Heights are from the bench, diameters about the upright axis.

- **Job:** the clear bottom of a covered round dish. Keeps one bath of 7 ml and two of 3.5 ml apart, up to 5 degrees off level.
- **Its lid:** a flat ceiling rests on the rim at 19 mm, flat out to 59.4 mm diameter. The bore is 62.3 mm there and 63 mm at its mouth; the skirt ends at 8 mm. Keep 1 mm of play on the diameter between bore and wall with both pieces 1% off size.
- **Stacking:** the foot also stands in a flat panel 57 mm across on another lid.
- **Load:** 2.4 N on the rim.
- **Mass:** 55 g at most.
- **Care:** soft brush, bleach, ethanol, steel tweezers; 30 K rinse steps; dry oven at 160 °C, 4 K a minute.
- **Underside:** must not cling to a wet bench, and should mask scuffs.
- **Quantity:** 50,000 a year.

The oven rules out the common clear plastics, and soda-lime glass is the cheaper glass that should bear the rinse. Pressing forms the cup and its dividers in one stroke.

A T-shaped rib gives one half and two quarters. The 7 ml bath stands 6.5 mm deep and rises 2.5 mm at the rib's end when tilted, so the ribs are 10 mm high. They stop 4.5 mm below the rim, clear of the lid.

The outside is 60 mm. That leaves 2.3 mm of play in the bore, or 1.1 mm with both pieces 1% off.

Walls lean out 2 degrees and rib flanks 5 degrees, so that the plunger and mould release. Inside corners of 1 to 1.5 mm let a brush in.

Underneath, a 1 mm recess leaves a narrow foot ring, 55 mm across its flat, which fits the panel. Low domes in the recess mask scuffs and stay 0.7 mm off the bench.

An unbroken ring would cling to a wet bench: a water film 0.1 mm thick under the ring seals the recess and holds against a pull of about 3 N, over six times the dish's weight. So three notches run right across the ring, to let air in. Each is a flat arch, 6.3 mm wide and 0.9 mm high. Even if water bridges all three, it holds against only 0.3 to 0.4 N, less than the dish's weight. The notches' edges are all blunter than 120 degrees, so they hardly chip.

The model, in build123d:

```python
"""Dish."""

from math import radians, tan
from build123d import *

DRAFT = 2  # both walls lean out toward the mouth
RAMP_W = 1.2  # slope into the foot's recess
RAMP_R = 1
DISH_D = 60
DISH_H = 19
DISH_WALL = 2.2
FLOOR_Z = 4.5
HEEL_R = 2
CORNER_R = 1.5
FOOT_BORE = 51
FOOT_H = 1  # depth of the recess inside the foot ring
NOTCH_R = 6  # flat arches across the foot ring let air in
NOTCH_H = 0.9  # just short of the recess's ceiling
RIB_H = 10
RIB_ROOT = 3.8
RIB_DRAFT = 5
CREST_R = 1
BLEND_R = 1
DOT_D = 1.5  # with its blend
DOT_H = 0.3  # raised on the underside, within the foot's recess
DOT_PITCH = 2.25
DOT_ROWS = 18
DOT_FIELD_D = 41
DOT_ANGLE = -28  # of the rows to the long rib


def cup_section(d, h, wall, floor, heel_r, recess_d, recess):
    """Half section of a pressed cup, mouth up: recessed bottom, drafted wall, round rim."""
    bead = Vector(d / 2 - wall / 2, h - wall / 2)
    across = Vector(wall / 2, 0).rotate(Axis.Z, -DRAFT)
    rise = Vector(tan(radians(DRAFT)), 1)
    outer, inner = bead + across, bead - across
    heel, corner = outer - rise * outer.Y, inner - rise * (inner.Y - floor)
    step = [(recess_d / 2 - RAMP_W, recess), (recess_d / 2, 0)]
    with BuildSketch() as section:
        with BuildLine():
            Polyline(inner, corner, (0, floor), (0, recess), *step, heel, outer)
            ThreePointArc(outer, (bead.X, h), inner)
        make_face()
        for point, radius in zip((heel, corner, *step), (heel_r, CORNER_R, RAMP_R, RAMP_R)):
            fillet(section.vertices().sort_by_distance(point)[0], radius)
    return section.sketch


def divider():
    """T-shaped rib with drafted flanks and a round crest; its ends lie inside the wall."""
    with BuildPart() as ribs:
        with BuildSketch(Plane.YZ) as section:
            with Locations((0, FLOOR_Z)):
                Trapezoid(RIB_ROOT, RIB_H, 90 - RIB_DRAFT, align=(Align.CENTER, Align.MIN))
        extrude(amount=DISH_D / 2, both=True)
        extrude(Plane.XZ * section.sketch_local, amount=-DISH_D / 2)
        fillet([edge for edge in ribs.edges() if edge.is_interior], CORNER_R)
        crest = ribs.faces().sort_by(Axis.Z)[-1].edges()
        ends = crest.filter_by(GeomType.LINE).sort_by(SortBy.LENGTH)[:3]
        fillet(crest - ends, CREST_R)
        Cylinder((DISH_D - DISH_WALL) / 2, 2 * DISH_H, mode=Mode.INTERSECT)
    return ribs.part


def dot():
    """A low dome that hangs from z = 0 and runs out into that face without a crease."""
    tip, root = (0, -DOT_H), (DOT_D / 2, 0)
    with BuildPart() as dome:
        with BuildSketch(Plane.XZ):
            with BuildLine():
                Bezier(tip, (DOT_D / 4, -DOT_H), (DOT_D / 4, 0), root)
                Polyline(root, (0, 0), tip)
            make_face()
        revolve()
    return dome.part


def dot_places():
    """One square grid in a round field; it runs on beneath the ribs."""
    grid = GridLocations(DOT_PITCH, DOT_PITCH, DOT_ROWS, DOT_ROWS)
    places = [spot.position.rotate(Axis.Z, DOT_ANGLE) for spot in grid]
    return [(p.X, p.Y, FOOT_H) for p in places if p.length < DOT_FIELD_D / 2]


def notch_places():
    """Three level axes that point outward below the foot ring, one of them under the short rib."""
    axis = Location((DISH_D / 2, 0, NOTCH_H - NOTCH_R), (0, 90, 0))
    return [Location((0, 0, 0), angle) * axis for angle in (90, 210, 330)]


with BuildPart() as dish:
    with BuildSketch(Plane.XZ.rotated((0, 0, -90))):
        add(cup_section(DISH_D, DISH_H, DISH_WALL, FLOOR_Z, HEEL_R, FOOT_BORE, FOOT_H))
    revolve()

    # One half and two quarters; the ribs blend into floor and wall.
    add(divider())
    fillet(dish.edges(Select.NEW), BLEND_R)

    # Notches right across the foot ring, so that a wet bench can't hold the dish by suction.
    with Locations(notch_places()):
        Cylinder(NOTCH_R, DISH_D / 4, mode=Mode.SUBTRACT)

    # The stipple is underneath, clear of the bench, and hides scuffs; the wetted floor is smooth.
    with Locations(dot_places()):
        add(dot())

result = dish.part
```
